- Holds 40 or more capped tubes, 13 x 75 or 13 x 100 mm and half full, in a mixer that swirls them all at once.
- It sits in a pocket of a foam pad, 254.5 x 139.5 mm and 20 mm deep, with a 2 mm lead-in and 10 mm round reliefs at the corners. It is lifted out by hand.
- The pocket drives it round a circle of 2 mm radius at up to 3,000 rpm, which is 197 m/s².
- A second pad, 308 x 184 mm, comes down from above and holds the tubes' tops still. 
- Filled tubes weigh about 15 g each.
- Tubes are put in and drawn out one at a time with gloved hands.
- Some leak or break, and surfaces are wiped with 70% ethanol.
- 1,000 racks a year.

Tube feet must follow the rack while their tops stand still, so each hole grips low and gives way above. Over about the lowest 20 mm it is 12 mm wide and squeezes the 13 mm tube. Above that it is 13.8 mm. A 100 mm tube leans 2 x 55 / 100 = 1.1 mm at the mouth, and a 75 mm tube 2 x 55 / 75 = 1.5 mm; 0.4 mm is free and the foam yields for the rest, up to 1.1 mm.

Holes are 55 mm deep, so even a 75 mm tube stands 20 mm proud for fingers and upper pad. They are blind, with 9 mm of foam below, to keep a leak in its hole. Ten by five at 24 mm pitch gives 50 tubes with 10.2 mm between holes.

The block, 255 x 140 x 64 mm, is 0.5 mm larger than the pocket, so it is gripped. Full, it weighs about 1.04 kg and pushes with 205 N on the pocket's short wall, about 0.09 MPa. Firm closed-cell EVA takes 0.25 MPa at a quarter's squeeze. It is sliced, then peck-drilled on a mill, being too thick for a die.

The part in CadQuery (millimetres):

```python
"""Rack."""

import cadquery as cq

RACK_W = 255
RACK_D = 140
RACK_PROUD = 44
POCKET = 20
TUBE_HOLE_D, TUBE_DEPTH, TUBE_PITCH, TUBE_GRID = 13.8, 55, 24, (10, 5)  # blind, for 13x75 and 13x100 tubes
GRIP_D, GRIP_H, TUBE_LEAD = 12, 20, 1  # the foam grips a tube's foot, and lets it lean above
RACK_H = RACK_PROUD + POCKET

wide, narrow, step = TUBE_HOLE_D / 2, GRIP_D / 2, GRIP_H - TUBE_DEPTH
hole = (
    cq.Workplane("XZ")
    .polyline([
        (0, 0), (0, -TUBE_DEPTH), (narrow, -TUBE_DEPTH), (narrow, step - 0.6 * (wide - narrow)), (wide, step),
        (wide, -TUBE_LEAD), (wide + TUBE_LEAD, 0),
    ])
    .close()
    .revolve(360, (0, 0, 0), (0, 1, 0))
)
holes = (
    cq.Workplane("XY", origin=(0, 0, RACK_H))
    .rarray(TUBE_PITCH, TUBE_PITCH, *TUBE_GRID)
    .eachpoint(lambda loc: hole.val().moved(loc))
)
rack = cq.Workplane("XY").box(RACK_W, RACK_D, RACK_H, centered=(True, True, False)).cut(holes)

result = rack
```
